Design the duct round a water thruster's propeller on a rescue float. Datum: the propeller axis, z running forward from the outlet plane.

- Propeller: 79 mm in diameter, between z = 10 and 28.
- Motor pod: 54 mm in diameter, held in the middle by four vanes at z = 54, each 8 mm long and reaching 42.4 mm radius. An M4 countersunk screw runs inward through each vane, at 45, 135, 225 and 315 degrees. The duct is slid on over the vanes from astern.
- Outlet grille: 93 mm in diameter, four M2.5 screws on an 87 mm circle at 45 degrees, against the face at z = 1.
- Strut plates: flat, 50.5 mm either side of the axis, with shaped pads between. Two M4 screws each, at z = 33, 7 mm above and below the axis.

The thrust of 140 N goes from vane screws to strut plates. Ashore the craft stands on this duct, up to about 210 N in a hard landing. Salt water. Two per craft, 200 a year.

The propeller needs a true bore with a small gap, so this part is turned from 6061-T6 tube, then polished. The throat is 82 mm, which leaves 1.5 mm round the blades. Ahead of it the bore opens to 85 mm, so the duct slides over the vanes, and it ends in a flared inlet lip 96 mm across.

The wall follows the threads. At the outlet it is 5.5 mm thick, to hold blind M2.5 threads 6 mm deep for the grille. At z = 33 it is 4 mm, enough for the M4 strut screws. Round the vanes 2.5 mm is left, just enough for the 9 mm countersinks. Those screws carry thrust sideways, 35 N each, so they can be tightened gently and needn't pull hard on the thin wall.

The lip is the widest point, so the craft stands on its edge. At 48 mm radius it still clears the strut plates by 2.5 mm.

CAD program (build123d, mm):

```python
"""Shroud."""

import math
from build123d import *

LEG_X = -499
OUTLET_X, THRUSTER_Z = -532, 48
SHROUD_R = 45
THROAT_R = 41
SHROUD_AFT = 1
SHROUD_L = 67
GRILLE_R = 46.5
GRILLE_SCREW_R = 43.5
POD_AFT = 50
INLET_R = 42.5
VANE_Z = 54
GRILLE_THREAD = 6
VANE_SCREW = 4
LEG_GAP = 101
SADDLE_PITCH = 14
CLEAR = {2: 2.4, 2.5: 2.9, 3: 3.4, 4: 4.5, 5: 5.5, 6: 6.6}
THREAD_PITCH = {2: 0.4, 2.5: 0.45, 3: 0.5, 4: 0.7, 5: 0.8, 6: 1, 12: 1.5, 14: 1.5}
SINK = {4: 9}  # countersinks for ISO 10642


def polar(r, angle):
    return r * math.cos(math.radians(angle)), r * math.sin(math.radians(angle))


def level(z):
    return Plane.XY.offset(z)


def up(z):
    return Pos(0, 0, z)


def ring(r, count, start=0):
    return [Pos(*polar(r, start + 360 * k / count)) for k in range(count)]


def each(frames, places):
    return [frame * place for frame in frames for place in places]


FLIP = Rot(180, 0, 0)
VANE_SPOTS = [Rot(0, 0, 45 + 90 * k) * Pos(SHROUD_R, 0, VANE_Z) * Rot(0, 90, 0) for k in range(4)]
GRILLE_SPOTS = ring(GRILLE_SCREW_R, 4, 45)
SADDLE_SPOTS = [Rot(0, 0, turn) * Pos(LEG_GAP / 2, 0, LEG_X - OUTLET_X) * Rot(0, 90, 0) for turn in (0, 180)]
SADDLE_HOLES = ring(SADDLE_PITCH / 2, 2, 90)


def half_section(*points):
    """The outline of a turned piece from (radius, z) corners."""
    with BuildSketch(Plane.XZ, mode=Mode.PRIVATE) as outline:
        Polygon(*points, align=None)
    return outline.sketch


def pegs(d, z0, z1, places=(Location(),)):
    """Round bosses, or the room of round holes, from z0 to z1 at each place."""
    return [place * Solid.make_cylinder(d / 2, z1 - z0, level(z0)) for place in places]


def blind_threads(d, depth, places):
    """The room of blind tapped holes, each drilled two pitches past its thread."""
    return pegs(d, -depth, 1, places) + pegs(d - THREAD_PITCH[d], -depth - 2 * THREAD_PITCH[d], 0, places)


def shroud_outside():
    return [(GRILLE_R, SHROUD_AFT), (GRILLE_R, 8), (SHROUD_R, 13), (SHROUD_R, SHROUD_L - 8), (THRUSTER_Z, SHROUD_L - 2), (THRUSTER_Z, SHROUD_L)]


def shroud_inside():
    return [(THRUSTER_Z - 1.5, SHROUD_L), (INLET_R + 1.5, SHROUD_L - 4), (INLET_R, SHROUD_L - 9), (INLET_R, POD_AFT - 3), (THROAT_R, POD_AFT - 11), (THROAT_R, SHROUD_AFT)]


with BuildPart() as shroud:
    revolve(half_section(*shroud_outside(), *shroud_inside()), Axis.Z)
    with Locations(VANE_SPOTS):
        CounterSinkHole(CLEAR[VANE_SCREW] / 2, SINK[VANE_SCREW] / 2, 6, 90)
    add(blind_threads(2.5, GRILLE_THREAD, each(GRILLE_SPOTS, [up(SHROUD_AFT) * FLIP])), mode=Mode.SUBTRACT)
    add(pegs(4, -12, 0, each(SADDLE_SPOTS, SADDLE_HOLES)), mode=Mode.SUBTRACT)

result = shroud.part
```
